- Pulls two scissor jaws shut by air and lets a spring open them. It must also reveal a missed sprue, with no sensor on the gripper.
- Datum: floor of the 20 mm cylinder; stroke 8 mm upward.
- The air port enters 3 mm above the floor. A 10 x 14 x 3 mm rod seal has its lip 1.9 mm below the floor, and a 9 mm guide bore runs from 12.5 to 16 mm below.
- Piston seal: lip ring 20 x 14 x 2.55 mm.
- Spring: 13 mm outside, 1.2 mm wire, 34 to 47 N, pressing on the top.
- Jaws: tails 5 mm thick together, on a 3 mm cross pin that is 27 mm below the floor when open. The tails reach up to 12 mm above the pin.
- With the pins' play, the thinnest sprue, held in one of the two small vees, stops the stroke at about 6.7 to 7.0 mm; empty jaws run to 8.4. Air comes through a 1.2 mm orifice, watched by a pressure switch.
- Supply 5 to 6 bar; 150 a year.

The missed-sprue signal is drilled into the rod. Two 1.5 mm cross holes pass the rod seal's lip after 7.55 mm of travel, between the thinnest sprue's 7.0 at most and the empty jaws' 8.4. Air then escapes through a 3 mm bore into the clevis, faster than the orifice refills it, and the pressure drops. In the jaws' large vee the same sprue lets the piston run to about 8.4, as empty jaws do, and reads as missed. Sprues under 4 mm must therefore be gripped in a small vee, and this has to be tried on the first piece.

Brass C360 turns cleanly and slides well. Rod, neck, piston and seal groove come from one chucking; the holes and the clevis follow.

A 17 mm boss, 3 mm high, keeps the piston off the floor, so air can get under it. The rod is 9.94 mm in the seal and 8.94 mm in the guide bore, with a ramp between them that opens the seal's lip at assembly. The clevis slot is 5.2 mm wide and goes 13 mm above the pin. A 10 mm stub on top centres the spring.

CAD program (CadQuery, mm):

```python
"""Gripper piston. If the jaws shut on nothing, the bleed holes pass the rod seal's lip and let the air out through the clevis: the pressure switch then drops.
Heights count from the piston's top, which is 11 above the cylinder's floor when the jaws are open."""

from math import radians, tan
import cadquery as cq

LEAD = 0.5  # lead-in of bores and shaft ends
TIGHT = 0.02  # a pin's press hole is reamed so much under size
RAMP_L = 1.4
RAMP_STEP = 1
GRIP_BORE = 20
GRIP_BORE_L = 34
GRIP_ROD = 10
GRIP_PISTON = 8
GRIP_BOSS = (17, 3)
GRIP_GROOVE = (14, 2.8)
NECK_FROM = 22
BLEED_D, BLEED_AT, BLEED_BORE, BLEED_BORE_FROM = 1.5, 21.2, 3, 20  # two cross holes and the bore that vents them, from the piston's top
SPRING_D = 13
SPRING_WIRE = 1.2
PIVOT = 68
PIN_D = 3
PIN_OPEN = 7
CLEVIS_DEEP = 13
CLEVIS_END = 3.5
JAW_T = 5
JAW_ROOM = JAW_T + 0.2
PIN_SEAT = PIN_D - TIGHT
GRIP_PISTON_TOP = GRIP_BORE_L - GRIP_BOSS[1] - GRIP_PISTON

CLEVIS_PIN, GRIP_STEM = GRIP_PISTON_TOP - PIVOT + PIN_OPEN, GRIP_ROD - 0.06

boss_d, boss_l = GRIP_BOSS
root, width = GRIP_GROOVE
start = CLEVIS_PIN - CLEVIS_END
neck_r = (GRIP_STEM - RAMP_STEP) / 2
stem_r = GRIP_STEM / 2
piston_r = (GRIP_BORE - 0.1) / 2
spigot_r = (SPRING_D - 2 * SPRING_WIRE - 0.6) / 2

# Turned steps along z, with a lead-in at both ends
piston = (
    cq.Workplane("XZ")
    .polyline([
        (0, start),
        (neck_r - LEAD, start),
        (neck_r, start + LEAD),
        (neck_r, -NECK_FROM - RAMP_L),
        (stem_r, -NECK_FROM),
        (stem_r, -GRIP_PISTON - boss_l),
        (boss_d / 2, -GRIP_PISTON - boss_l),
        (boss_d / 2, -GRIP_PISTON),
        (piston_r, -GRIP_PISTON),
        (piston_r, (-GRIP_PISTON - width) / 2),
        (root / 2, (-GRIP_PISTON - width) / 2),
        (root / 2, (-GRIP_PISTON + width) / 2),
        (piston_r, (-GRIP_PISTON + width) / 2),
        (piston_r, 0),
        (spigot_r, 0),
        (spigot_r, 4 - LEAD),
        (spigot_r - LEAD, 4),
        (0, 4),
    ])
    .close()
    .revolve(360, (0, 0), (0, 1))
)

# Clevis slot and its pin hole
slot = cq.Workplane("XY", origin=(0, 0, start)).box(
    2 * GRIP_ROD, JAW_ROOM, CLEVIS_END + CLEVIS_DEEP, centered=(True, True, False)
)
pin_hole = (
    cq.Workplane("XZ", origin=(0, 0, CLEVIS_PIN))
    .circle(PIN_SEAT / 2)
    .extrude(GRIP_ROD / 2, both=True)
)
piston = piston.cut(slot).cut(pin_hole)

# Blind bore that ends in the drill's point
bleed_bore = (
    cq.Workplane("XZ")
    .polyline([
        (0, start),
        (BLEED_BORE / 2, start),
        (BLEED_BORE / 2, -BLEED_BORE_FROM),
        (0, -BLEED_BORE_FROM + BLEED_BORE / 2 / tan(radians(70))),
    ])
    .close()
    .revolve(360, (0, 0), (0, 1))
)
piston = piston.cut(bleed_bore)

# Bleed cross holes
for plane in ("XZ", "YZ"):
    bleed = (
        cq.Workplane(plane, origin=(0, 0, -BLEED_AT))
        .circle(BLEED_D / 2)
        .extrude(GRIP_ROD / 2, both=True)
    )
    piston = piston.cut(bleed)

result = piston
```
